- Slides on a 22.2 mm coated steel tube to spread and fold three tripod legs, and locks to it.
- Datum: the tube's axis, and the height of the clamp screw's axis.
- Legs: flat bars on edge, 3.42 mm thick and 15.9 mm wide, 120 degrees apart. They pivot 35 mm from the axis and 3 mm above the datum, on 5 mm shoulder rivets with 11 mm of grip.
- The legs swing from 3 degrees off the column to 48, where this part must stop them.
- Clamp, midway between two legs: M6 screw, square nut 10 x 10 x 5 mm with its near face 7.2 mm from the tube, and a pad 22 mm long and 18 mm wide, whose back stands 9 mm from the tube and hooks over the nut. The pad's flange, 1.5 mm wide and 2.3 mm from the tube, must keep it in when the tube is out.
- Loads: 110 N at a pivot, 1,700 N from the screw.
- 20,000 a year, used indoors.

Three forks, a bore and a nut pocket in one piece suit an injection moulding in PA6-GF30.

A 30.4 mm ring, 28 mm tall, slides on six ribs, with 0.4 mm of play on the bare tube at the tight end. Three forks, 20 mm tall, reach out to 46 mm. Their slots open downward and outward, and are 3.6 mm wide under the roof, so the legs can fold down beside the tube. A sloping lip at the front of each slot meets the leg's upper edge at 48 degrees.

The clamp boss stands 18 mm out from the tube. Its pocket opens at the underside, with ledges under the pad's flange and two ribs that grip the nut and keep it from turning.

The rivet holes point three ways, across the mould's opening. They are drilled afterwards at 5.1 mm, which saves three side cores.

The part in FreeCAD (millimetres):

```python
"""Runner."""

import FreeCAD as App
import Part
from FreeCAD import Vector
from math import radians, sin, sqrt, tan

LOWER_D = 22.2
PLAY = 0.4
BORE_RIBS = 6
RELIEF = 0.25
GUIDE_RIB = 2.5
LEAD = 1.5
DRAFT = 1
BORE_DRAFT = 0.75
FIT_DRAFT = 0.5
WALL = 2.5
LEGS, LEG_ANGLE, PIVOT_R = 3, 48, 35  # the angle is from the column
BAR_W = 15.9
LEG_T = 3.42
FORK_HOLE = 5.1
RUNNER_GRIP = 11
RING_D, FORK_H, FORK_R = 30.4, 20, 46
RUNNER_H = 28  # its ring runs on below the forks
FORK_PLAY, RIVET_RISE = 0.2, 3  # the runner's rivets lie above its screw
SCREW_L = 30
SCREW_HOLE = 6.4
NUT_W, NUT_T, NUT_AT, NUT_SEAT, NUT_BITE = 10, 5, 7.2, 11, 0.4  # DIN 557 M6, between two crush ribs
RUNNER_PAD = (LOWER_D, 22, 18)
PAD_T, PAD_H, PAD_TRAVEL, FLANGE, FLANGE_AT = 3.5, 9, 0.8, 1.5, 2.3
PAD_WRAP = 0.2
BOSS_L, BOSS_WALL = 18, 4
RIB_T = 2
SLOT_DEPTH = BAR_W / 2 + PLAY  # from a rivet to the closed side of its fork
FORKS = [(k + 0.5) * 360 / LEGS for k in range(LEGS)]
RUNNER_CLAMP = App.Placement(Vector(LOWER_D / 2, 0, 0), App.Rotation(Vector(0, 1, 0), 90))

O, X, Y, Z = Vector(0, 0, 0), Vector(1, 0, 0), Vector(0, 1, 0), Vector(0, 0, 1)
ALONG_X = App.Rotation(Vector(1, 1, 1), 120)  # x, y, z become y, z, x


def slope(length, angle=BORE_DRAFT):
    return length * tan(radians(angle))


def arc(centre, start, end):
    """Start, middle and end of the shorter arc."""
    bulge = start + end - centre * 2
    return start, centre + bulge * ((start - centre).Length / (bulge.Length or 1)), end


def closed_wire(arcs):
    """Arcs, with straight lines between them; an arc without length is a sharp corner."""
    edges = []
    for last, this in zip(arcs[-1:] + arcs, arcs):
        if not last[2].isEqual(this[0], 1e-6):
            edges.append(Part.LineSegment(last[2], this[0]).toShape())
        if not this[0].isEqual(this[2], 1e-6):
            edges.append(Part.Arc(*this).toShape())
    return Part.Wire(edges)


def rounded_rect(width, height, z, radii):
    """The radii run counterclockwise from the corner at +x, +y."""
    ways = [X, Y, X * -1, Y * -1]
    arcs = []
    for k, r in enumerate(radii):
        a, b = ways[k], ways[(k + 1) % 4]
        corner = a + b
        centre = Vector(corner.x * (width / 2 - r), corner.y * (height / 2 - r), z)
        arcs.append(arc(centre, centre + a * r, centre + b * r))
    return closed_wire(arcs)


def drafted(width, height, length, draft, radii=(0, 0, 0, 0)):
    """A rectangular block that narrows from z = 0 to z = length."""
    inset = slope(abs(length), draft)
    end = rounded_rect(width - 2 * inset, height - 2 * inset, length, [max(r - inset, 0) for r in radii])
    return Part.makeLoft([rounded_rect(width, height, 0, radii), end], True, True)


def ribbed_bore(d, length, rib, crest_draft=0):
    """Room for a tube that comes in from +z: a bore with draft, and narrow ribs with a lead-in, on which the tube bears."""
    r, mouth = d / 2, d / 2 + RELIEF + slope(length, FIT_DRAFT)
    ribs = [
        drafted(r, rib, length, FIT_DRAFT).translated(Vector(r, 0, 0)).rotated(O, Z, (k + 0.5) * 360 / BORE_RIBS)
        for k in range(BORE_RIBS)
    ]
    crest_r = r + slope(length - LEAD, crest_draft)
    crests = [
        Part.makeCone(r, crest_r, length - LEAD),
        Part.makeCone(crest_r, mouth + RELIEF, LEAD, Vector(0, 0, length - LEAD)),
    ]
    # the seam of the bore lies in a rib
    bore = Part.makeCone(r + RELIEF, mouth, length).rotated(O, Z, 180 / BORE_RIBS)
    return bore.cut(ribs).multiFuse(crests)


def guide(d, length, crest_draft=0):
    """The tube slides; a pad on the +x side presses it on two ribs, so that it isn't flattened."""
    return ribbed_bore(d + PLAY, length, GUIDE_RIB, crest_draft)


def fork_slot(thickness, depth, root):
    """Room for a flat bar, open toward +z and outward."""
    width = thickness + FORK_PLAY + 2 * slope(depth, FIT_DRAFT)
    return drafted(FORK_R, width, -depth, FIT_DRAFT).translated(Vector(root + FORK_R / 2, 0, depth))


def pad_pocket(d, along, across, mouth):
    """Open toward +x: a window for the saddle, ledges under the pad's flange, and a narrow slot in which ribs seat and grip the nut."""
    back, top, floor = PAD_H + PAD_TRAVEL, NUT_AT + NUT_T, (along + PLAY) / 2
    rooms = []
    for width, low, high, end, corner in ((across + PLAY - 2 * FLANGE, -PAD_WRAP * d - 1, PAD_T, floor - FLANGE, 0.5),
                                          (across + PLAY, FLANGE_AT - PAD_TRAVEL, back, floor, 1), (NUT_SEAT, PAD_T, top, floor, 0.5)):
        grow = 2 * slope(mouth + end, FIT_DRAFT)
        r = corner + grow / 2
        room = drafted(width + grow, high - low + grow, -mouth - end, FIT_DRAFT, (r, r, 0, 0))
        room.Placement = App.Placement(Vector(mouth, 0, (low + high) / 2), ALONG_X)
        rooms.append(room)
    stop = drafted(RIB_T, 2 * (top - back), floor - NUT_W / 2, FIT_DRAFT)
    stop.Placement = App.Placement(Vector(-floor, 0, top), ALONG_X)
    ribs = [stop]
    rib_l = floor + NUT_W / 2
    rib_r = RIB_T / 2 - slope(rib_l, FIT_DRAFT)
    for way in (1, -1):
        foot = Vector(-floor, way * (NUT_W - NUT_BITE + RIB_T) / 2, (back + top) / 2)
        ribs.append(Part.makeCone(RIB_T / 2, rib_r, rib_l, foot, X))
        ribs.append(Part.makeCone(rib_r, rib_r / 2, LEAD, foot + X * rib_l, X))
    return rooms[0].multiFuse(rooms[1:]).cut(ribs)


def screw_hole():
    return Part.makeCone(SCREW_HOLE / 2, SCREW_HOLE / 2 + slope(SCREW_L), SCREW_L, Vector(0, 0, NUT_AT + NUT_T - 1))


def runner_core():
    """The guide, the pad's pocket, and a slot for each leg; the sloping lip in front stops the leg when the tripod is spread."""
    edge = BAR_W / 2 / sin(radians(LEG_ANGLE))
    lip = (
        Part.makeBox(2 * FORK_R, 2 * FORK_R, FORK_R, Vector(-FORK_R, -FORK_R, 0))
        .rotated(O, Y, 90 - LEG_ANGLE)
        .translated(Vector(PIVOT_R, 0, RIVET_RISE + edge))
    )
    slot = (
        fork_slot(LEG_T, FORK_H, RING_D / 2 + 2)
        .rotated(O, X, 180)
        .translated(Vector(0, 0, RIVET_RISE + SLOT_DEPTH))
        .cut(lip)
    )
    bore = guide(LOWER_D, RUNNER_H, FIT_DRAFT).rotated(O, X, 180).translated(Vector(0, 0, RUNNER_H / 2))
    pocket = pad_pocket(*RUNNER_PAD, RUNNER_H / 2)
    pocket.Placement = RUNNER_CLAMP
    return bore.multiFuse([pocket] + [slot.rotated(O, Z, fork) for fork in FORKS])


def runner_outline(inset, z):
    """Three forks on a ring, with rounded corners."""
    ring, side, tip = RING_D / 2 - inset, (RUNNER_GRIP - FORK_PLAY) / 2 - inset, FORK_R - inset
    root_r, tip_r = WALL - 1 + inset, WALL - 1 - inset
    y = side + root_r
    x = sqrt((ring + root_r) ** 2 - y ** 2)
    share = ring / (ring + root_r)
    half = [
        arc(Vector(x, -y, z), Vector(x * share, -y * share, z), Vector(x, -side, z)),
        arc(Vector(tip - tip_r, tip_r - side, z), Vector(tip - tip_r, -side, z), Vector(tip, tip_r - side, z)),
    ]
    fork_arcs = half + [tuple(Vector(p.x, -p.y, p.z) for p in reversed(a)) for a in reversed(half)]
    next_fork = App.Rotation(Z, 360 / LEGS).multVec(half[0][0])
    fork_arcs.append(arc(Vector(0, 0, z), fork_arcs[-1][2], next_fork))

    # one fork points to -x, opposite the clamp
    arcs = []
    for fork in FORKS:
        turn = App.Rotation(Z, fork)
        arcs += [tuple(turn.multVec(p) for p in a) for a in fork_arcs]
    return closed_wire(arcs)


def runner_moulding():
    """Three roofed forks on a ring, and a clamp boss between two of them."""
    upper, lower = [
        Part.makeLoft([runner_outline(0, 0), runner_outline(slope(abs(h)), h)], True, True)
        for h in (RUNNER_H / 2, RUNNER_H / 2 - FORK_H)
    ]
    ring = Part.makeCone(
        RING_D / 2 - slope(RUNNER_H / 2, DRAFT), RING_D / 2, RUNNER_H / 2, Vector(0, 0, -RUNNER_H / 2)
    )

    boss_l = LOWER_D / 2 + BOSS_L
    boss_r = (RUNNER_PAD[2] - 1) / 2
    boss = [
        drafted(boss_l, RUNNER_PAD[2] + 2 * BOSS_WALL, h, DRAFT, [boss_r] * 4).translated(Vector(boss_l / 2, 0, 0))
        for h in (RUNNER_H / 2, -RUNNER_H / 2)
    ]
    screw = screw_hole()
    screw.Placement = RUNNER_CLAMP
    return upper.multiFuse([lower, ring] + boss).cut(runner_core()).cut(screw)


rivet_hole = Part.makeCylinder(FORK_HOLE / 2, RUNNER_GRIP, Vector(PIVOT_R, -RUNNER_GRIP / 2, RIVET_RISE), Y)

result = runner_moulding()
for fork in FORKS:
    result = result.cut(rivet_hole.rotated(O, Z, fork))
result = result.removeSplitter()
Part.show(result)
```
